Two dosing valves stand on a small platform that a robot's arm swings over the crop at up to 2 m/s, and they need a cover. Datum is the platform's top face at its centre. The valves stand at 13 mm to either side along y, 21 across and 41 high, each with a 6 mm hose barb on its axis up to 57. A 3 mm lead with its plug rises from each valve, 11.5 from its axis toward +x. The platform is 12 thick and can be drilled from below. Rod joints stand on three sides, at 90, 210 and 330° from +x, and come within 42 of the centre. Spray, rain and dust fall on it, and every gram slows the arm. Make 40 a year.

The rods leave a triangle free, so the cover is a triangular bell, its sides 38 mm from the centre and its corners cut off at 56. That keeps 4 mm from the rod joints.

It moves with the arm, so I print it in PA12 with walls of only 1.6 mm. The top is 3 mm, because it has the holes. At 50 high it encloses the valve bodies and lets the barbs stand out, so a hose comes off without removing the cover.

Each valve has an 8 mm hole for its hose and an 11 mm one for its lead and plug. They are open, so the cover sheds spray but doesn't seal. If its lower edge lay flat on the platform all round, rain that runs in would stand around the valves, and the free floor is about 5000 mm², so each millimetre of water would put 5 g on the arm. That edge therefore has a notch 5 wide and 3 high in the middle of each of the three long sides, where the water runs out over the platform.

Screws come up through the platform into three bosses in the corners, 14 high with blind holes, so no screw pierces the outside. The upper edges are rounded by 4.

The part in OpenSCAD (millimetres):

```openscad
// Valve cover.

$fn = 96;
eps = 0.01;

PILOT = 2.8;  // for 3.5 tapping screws
PLATFORM_SIDE = 38;
PLATFORM_CORNER = 56;
CORNER_R = 6;
VALVES = [[0, -13], [0, 13]];
VALVE_PLUG = 11.5;
COVER_SCREW_R = 44;
COVER_H = 50;
COVER_WALL = 1.6;
COVER_TOP = 3;
COVER_EDGE_R = 4;
HOSE_HOLE = 8;
VALVE_PLUG_HOLE = 11;
COVER_DRAIN = [5, 3];  // width and height of the notches that let rain out

module ring_of(radius, count, start = 0) {
    for (k = [0 : count - 1])
        rotate([0, 0, start + 360 * k / count])
            translate([radius, 0, 0])
                children();
}

// The triangle between the three rod pairs, with its corners cut off:
// the hull of a round post in each of its six corners.
module platform_core() {
    x = PLATFORM_CORNER - CORNER_R;
    y = (PLATFORM_SIDE - CORNER_R - x * cos(60)) / sin(60);
    hull()
        ring_of(x, 3, 30)
            for (side = [-1, 1])
                translate([0, side * y, 0])
                    children();
}

// A corner post with its top edge rounded.
module rounded_post(r, h, edge_r) {
    rotate_extrude()
        polygon(concat(
            [[0, 0], [r, 0]],
            [for (a = [0 : 3.75 : 90])
                [r - edge_r + edge_r * cos(a), h - edge_r + edge_r * sin(a)]],
            [[0, h]]
        ));
}

module shell() {
    difference() {
        platform_core()
            rounded_post(CORNER_R, COVER_H, COVER_EDGE_R);
        translate([0, 0, -eps])
            platform_core()
                cylinder(r = CORNER_R - COVER_WALL, h = COVER_H - COVER_TOP + eps);
        ring_of(PLATFORM_SIDE, 3, 90)
            translate([-2 * COVER_WALL, -COVER_DRAIN[0] / 2, -eps])
                cube([4 * COVER_WALL, COVER_DRAIN[0], COVER_DRAIN[1] + eps]);
    }
}

difference() {
    union() {
        shell();
        ring_of(COVER_SCREW_R + 3, 3, 30)
            cylinder(r = 8, h = 14);
    }
    ring_of(COVER_SCREW_R, 3, 30)
        translate([0, 0, -eps])
            cylinder(d = PILOT, h = 12 + eps);
    for (valve = VALVES)
        translate([valve[0], valve[1], COVER_H - 4]) {
            cylinder(d = HOSE_HOLE, h = 4 + eps);
            translate([VALVE_PLUG, 0, 0])
                cylinder(d = VALVE_PLUG_HOLE, h = 4 + eps);
        }
}
```
